While a busway breaker is ON its door must stay shut, and this piece, on the door's inner face, has to catch under the steel bail that works the breaker. With x from the box's line end, y from its centre line and z from its back, the shut door's inner face is at z 200; the bail turns about x 206, z 83, and its flat bridge, 32 mm wide with its underside 97.6 mm from the pivot, leans 13° toward the line end at ON and 6.9° the other way at OFF, the contacts opening about 3° before OFF. Free space lies between y 57 and 100; a 150 N pull at the door's far edge, 502 mm from the hinge, becomes about 250 N here, and 1,500 are needed a year for dry rooms.

The hook must lie under the bail at ON and be clear of it once the contacts are open. It is welded with its upright at x 165 and its toe's end at x 198. At OFF the bail's near edge stands at about x 202, and it passes the toe about 2° before that, while the contacts open at about 3°; at ON it still clears the upright by 1.5 mm. With the hook 2 mm nearer the line end, the bail would pass the toe about 3.2° before OFF, and the door would come free first, by some 0.2°, with the contacts still closed. That the contacts open first is to be tested.

The toe rises at 14°, nearly the bail's own lean at ON, so it lies about 2.5 mm below the bridge along its length, and the door has little slack.

A pull on the door loads the toe's end, 33 mm from the upright: 250 × 33/(25 × 3.04²/6) = 214 MPa, and S235 yields at 235 MPa. Strip of 1.9 mm would reach about 550 MPa.

The shape has one constant width, so it is bent from 25 × 3 mm flat bar and needs no cut blank. The 16 mm foot is welded to the door and painted with it.

The model, in build123d:

```python
"""Interlock hook. The bail stands over its rising toe, and locks the door, until the toggle is nearly at OFF.

The origin lies at the box's x 165, y 86, z 200: in the middle of the upright, on the shut door's inner face. The axes run as the box's.
"""

from build123d import *

PLATE = 3.04
INTERLOCK_PATH, INTERLOCK_W = [(16, -PLATE / 2), (0, -PLATE / 2), (0, -31), (33, -22.5)], 25


def bent(path, t, width, plane=Plane.XZ, r=None):
    """Sheet bent along its middle line; the inside radius is one thickness unless given."""
    with BuildSketch(plane) as section:
        for side in (Side.LEFT, Side.RIGHT):
            with BuildLine():
                FilletPolyline(*path, radius=(r or t) + t / 2)
                offset(amount=t / 2, side=side)
            make_face()
    extrude(section.sketch, width / 2, both=True)


with BuildPart() as hook:
    bent(INTERLOCK_PATH, PLATE, INTERLOCK_W)

result = hook.part
```
